The side guides of a sack gripper are moved by hand to suit the sack's width, then locked. Each hangs on two round bars, and each bar needs a holder on the gripper's swing lever. Four per robot, 1,200 a year.

Datum: the bar's axis and the middle of the lever's two screw holes.

- Bar: 19.93 mm, anodised aluminium; it must slide freely when released.
- Lever: a flat face 17.5 mm beside the bar's axis, 15 mm thick, with two M8 clearance holes 24 mm apart along the bar, 20 mm above its axis.
- A washer on the bar's end must meet the holder 35 mm from the datum, as the end of travel.
- A swung 50 kg sack pushes each bar along with 0.7 kN. The lock must not mark the bar.

A set screw would dent the bar, so the holder grips it all round. It is a block of 6061-T6, 70 by 60 by 35 mm, sawn from flat bar and bored 20 mm, which leaves 0.07 mm for sliding. The length puts the end face 35 mm from the middle, where the washer stops; half the thickness sets the bar 17.5 mm from the lever.

A 2 mm slit opens the lower half, and two M6 screws 20 mm below the axis draw it together. At 10 kN each and a friction of 0.1 they hold with 2 × 0.1 × 20 = 4 kN, over five times the push.

The M8 threads for the lever are above the bore, in the solid half, so pinching does not disturb them. The slit is cut last, after boring and tapping.

CAD program (OpenSCAD, mm):

```openscad
// Guide clamp. The origin is the datum; z runs along the bar, x points up and y to the lever.

$fn = 96;
eps = 0.01;

GUIDE_BAR_D = 20;
GUIDE_CLAMP_LONG = 70;
GUIDE_CLAMP_HIGH = 60;
GUIDE_CLAMP_T = 35;
GUIDE_SLIT = 2;
GUIDE_LEAD = 0.5;

// [along the bar from the clamp's middle, above its axis]
MOUNT_SCREWS = [[-12, 20], [12, 20]];
PINCH_SCREWS = [[-20, -20], [20, -20]];

MOUNT_D = 8; // M8
MOUNT_PITCH = 1.25;
MOUNT_DEPTH = 20;
PINCH_D = 6; // M6
PINCH_CLEAR = 6.6;

// Blind tapped hole, down from z = 0, with its core drilled on past the thread
module tapped(d, pitch, depth) {
    translate([0, 0, -depth])
        cylinder(d = d, h = depth + eps);
    translate([0, 0, -depth - 2.5 * pitch])
        cylinder(d = d - pitch, h = depth + 2.5 * pitch);
}

// Through bore with a lead-in at its upper end
module guide_clamp_bore() {
    cylinder(d = GUIDE_BAR_D, h = GUIDE_CLAMP_LONG + 2 * eps, center = true);
    translate([0, 0, GUIDE_CLAMP_LONG / 2 - GUIDE_LEAD])
        cylinder(r1 = GUIDE_BAR_D / 2,
                 r2 = GUIDE_BAR_D / 2 + GUIDE_LEAD + eps,
                 h = GUIDE_LEAD + eps);
}

module mount_taps() {
    for (p = MOUNT_SCREWS)
        translate([p[1], GUIDE_CLAMP_T / 2, p[0]])
            rotate([-90, 0, 0])
                tapped(MOUNT_D, MOUNT_PITCH, MOUNT_DEPTH);
}

// Clearance up to the slit, thread beyond it
module pinch_holes() {
    for (p = PINCH_SCREWS)
        translate([p[1], 0, p[0]]) {
            rotate([90, 0, 0])
                cylinder(d = PINCH_CLEAR, h = GUIDE_CLAMP_T / 2 + eps);
            rotate([-90, 0, 0])
                cylinder(d = PINCH_D, h = GUIDE_CLAMP_T / 2 + eps);
        }
}

module slit() {
    translate([-GUIDE_CLAMP_HIGH, -GUIDE_SLIT / 2, -GUIDE_CLAMP_LONG])
        cube([GUIDE_CLAMP_HIGH, GUIDE_SLIT, 2 * GUIDE_CLAMP_LONG]);
}

module clamp() {
    difference() {
        cube([GUIDE_CLAMP_HIGH, GUIDE_CLAMP_T, GUIDE_CLAMP_LONG], center = true);
        guide_clamp_bore();
        mount_taps();
        pinch_holes();
        slit();
    }
}

clamp();
```
